Four site cables, three phases and PEN, enter a containerised battery system through its floor. We need the plate that closes the floor opening and holds their cable glands.

- The opening is 360 x 110 mm, with 10 mm corner radii, in a 4 mm steel floor. The cables come up in one row along its middle.
- Each cable is 22 to 32 mm thick and has its own nylon M40 x 1.5 gland. The gland's hexagon is 53 mm across flats and its thread 15 mm long. The locknut below is 50 mm across flats and 8 mm high.
- A cabinet's base lies 20 mm above the floor. The glands pass through a window in it.
- Each phase carries 557 A at 50 Hz, continuously.
- The underside is open to outdoor air and damp.

We build 200 systems a year, with one plate in each.

Each phase passes through a hole of its own, so a plate of ordinary steel would close a magnetic ring round 557 A and heat up. The plate is therefore austenitic stainless steel 304. It also stays bare in the damp air under the floor.

It is laser cut, 400 x 150 mm, and laps the 360 x 110 mm opening by 20 mm all round for the weld to the floor. At 4 mm thick it leaves 11 mm of the gland's thread for the 8 mm locknut, and it stays well below the cabinet's base.

Four 40.3 mm holes take the M40 threads. They lie 90 mm apart. The gland's hexagon measures 53 / cos 30° = 61 mm over its corners, so 29 mm stays free between neighbours. The outer locknuts end 164 mm from the middle, inside the opening's 180 mm.

The part in FreeCAD (millimetres):

```python
"""Gland plate. Austenitic, so that no magnetic ring closes round a single phase"""

import FreeCAD as App
import Part
from FreeCAD import Vector


def row(count, pitch):
    return [(k - (count - 1) / 2) * pitch for k in range(count)]


FLOOR_T = 4
GLAND_X, GLAND_OPENING, GLAND_LAP = row(4, 90), (360, 110), 20

length, width = (size + 2 * GLAND_LAP for size in GLAND_OPENING)
plate = Part.makeBox(length, width, FLOOR_T, Vector(-length / 2, -width / 2, 0))
corners = [e for e in plate.Edges if e.BoundBox.ZLength > FLOOR_T / 2]
plate = plate.makeFillet(10, corners)

holes = [Part.makeCylinder(40.3 / 2, FLOOR_T + 2, Vector(x, 0, -1)) for x in GLAND_X]  # gland holes M40
plate = plate.cut(holes)

result = plate
Part.show(result)
```
